Each of a robot vacuum's two driven wheels hangs on a swinging gearbox arm, and this piece is the arm's inboard half, 400,000 a year. From the motor's face and shaft (z outboard, x toward the axle), the 24.4 mm motor can lies at z < 0 with a 6.4 mm boss and M3 holes at y = ±8.5; 2 mm gear pins stand at x = 18.9 and 37.8, where gears need thrust faces just under z = 8.6 and 2.2, and an 8 × 4 mm axle bush at x = 56.7 ends at z = 1.8. The chassis carries the arm round the motor in a 28.4 mm saddle from z = −21.6 to −19, where its wall faces the arm; the gear case meets the piece at z = 1.8, with 2.2 mm screws at (9, ±17.5) and (70.2, ±15.5). The wheel puts 20 N on the axle at z = −9, with 0.7 N m peaks, amid dust and hair.

The arm turns in the chassis and the gears rub on its thrust faces, so acetal is chosen: it slides without upkeep, and the gears, which are acetal too, are greased for life. One moulding then holds motor, pins and bush in line.

The plate is 1.8 mm thick. A sleeve round the motor is itself the pivot, 28 mm across in the 28.4 mm saddle, so no separate shaft is needed. A 30 mm collar ends 0.3 mm from the chassis wall and sets the side play.

The wheel hangs 8.8 mm inboard of the middle of the bush, which therefore bears more than the wheel's 20 N. A boss behind the plate supports it over its full 4 mm.

The first gear pin stands in a tall stub, pressed over some 8 mm; the second has a free fit and a low stub. Both holes are blind, which keeps the pins in and dirt out. Raised pads 0.2 mm high seat the motor's screw heads.

The part in CadQuery (millimetres):

```python
"""Arm plate."""

import math
import cadquery as cq

DRAFT = 0.6
CLEAR_D = 3.2
SMALL_CLEAR_D = 2.4
PRESS = 0.05
MODULE = 0.6
PINION_Z = 13
WHEEL_Z = 50
FACES, GEAR_GAP, END_PLAY, CASE_T, GEAR_PIN_D = (6.2, 3.3, 2.4), 0.4, 0.15, 1.8, 2  # from the axle to the motor; two end plays are less than a gap
CLUSTER_PINION_L = FACES[1] + GEAR_GAP + 0.2
STAGE = MODULE * (PINION_Z + WHEEL_Z) / 2
TIERS = [CASE_T + (k + 1) * GEAR_GAP + sum(FACES[:k]) for k in range(3)]  # where each gear plane begins, from the plate's motor face
ARM_L = 3 * STAGE
ARM_X = 124
CASE_R = 18.2
SLEEVE_D = 28
SLEEVE_L = 22
BUSH_D = 8
BUSH_L = 4
ARM_SCREWS = [(9, 17.5), (9, -17.5), (ARM_L + 13.5, 15.5), (ARM_L + 13.5, -15.5)]
WELL_X0 = 105
WHEEL_MOTOR_PITCH = 17
MOTOR_SEAT = 0.2
SIDES = (1, -1)


def turned(point, angle, centre=(0, 0)):
    c, s = math.cos(math.radians(angle)), math.sin(math.radians(angle))
    return centre[0] + point[0] * c - point[1] * s, centre[1] + point[0] * s + point[1] * c


def discs(diameter, z0, z1, *centres, draft=0):
    return (
        cq.Workplane("XY", origin=(0, 0, z0))
        .pushPoints(centres or [(0, 0)])
        .circle(diameter / 2)
        .extrude(z1 - z0, taper=draft)
    )


def lobes(thickness, *links):
    """Pairs of circles (x, y, radius), each pair joined by its tangents."""
    body = cq.Workplane("XY")
    for a, b in links:
        heading = math.degrees(math.atan2(b[1] - a[1], b[0] - a[0]))
        spread = math.degrees(math.acos((a[2] - b[2]) / math.dist(a[:2], b[:2])))
        a0, a1, b1, b0 = (turned((c[2], 0), heading + k * spread, c) for c, k in ((a, 1), (a, -1), (b, -1), (b, 1)))
        lobe = (
            cq.Workplane("XY")
            .moveTo(*a0)
            .threePointArc(turned((-a[2], 0), heading, a), a1)
            .lineTo(*b1)
            .threePointArc(turned((b[2], 0), heading, b), b0)
            .close()
            .extrude(thickness)
        )
        body = body.union(lobe) if body.objects else lobe
    return body


GEAR_PINS = [(STAGE, 0), (2 * STAGE, 0)]
PIN_FOOT = 0.2
WHEEL_MOTOR_HOLES = [(0, k * WHEEL_MOTOR_PITCH / 2) for k in SIDES]

middle, axle = (STAGE, 0, CASE_R), (ARM_L, 0, CASE_R)
plate = lobes(
    CASE_T,
    ((0, 0, SLEEVE_D / 2 + 1), middle),
    (middle, axle),
    *[((x, y, 2.9), (STAGE if x < STAGE else ARM_L, 0, 11)) for x, y in ARM_SCREWS],
)

collar = WELL_X0 + 0.3 - ARM_X
slope = math.tan(math.radians(1))
collar_r, sleeve_r, bore_r = SLEEVE_D / 2 + 1, (SLEEVE_D + 0.1) / 2, 25.3 / 2  # the 24.4 mm motor can
sleeve = (
    cq.Workplane("XZ")
    .polyline([
        (bore_r - SLEEVE_L * slope, 0),
        (collar_r, 0),
        (collar_r + collar * slope, collar),
        (sleeve_r, collar),
        (sleeve_r - (SLEEVE_L + collar) * slope, -SLEEVE_L),
        (bore_r, -SLEEVE_L),
    ])
    .close()
    .revolve(360, (0, 0, 0), (0, 1, 0))
)

plate = (
    plate.union(sleeve)
    .union(discs(BUSH_D + 3.4, CASE_T - BUSH_L, 0, (ARM_L, 0)))
    .union(discs(4.8, CASE_T, TIERS[2] - CLUSTER_PINION_L - END_PLAY, GEAR_PINS[0], draft=DRAFT))
    .union(discs(4.8, CASE_T, TIERS[0] - END_PLAY, GEAR_PINS[1]))  # thrust faces for the cluster gears
    .union(discs(4.8, -1, 0, *GEAR_PINS))  # the pins stand in blind holes
    .cut(discs(BUSH_D - PRESS, CASE_T - BUSH_L, CASE_T, (ARM_L, 0)))
    .cut(discs(GEAR_PIN_D - PRESS, PIN_FOOT, TIERS[1], GEAR_PINS[0]))
    .cut(discs(GEAR_PIN_D + 0.05, PIN_FOOT, TIERS[1], GEAR_PINS[1]))
    .cut(discs(6.5, 0, CASE_T))
    .union(discs(5.8, CASE_T, CASE_T + MOTOR_SEAT, *WHEEL_MOTOR_HOLES))
    .cut(discs(CLEAR_D, 0, CASE_T + MOTOR_SEAT, *WHEEL_MOTOR_HOLES))
    .cut(discs(SMALL_CLEAR_D, 0, CASE_T, *ARM_SCREWS))
)

result = plate
```
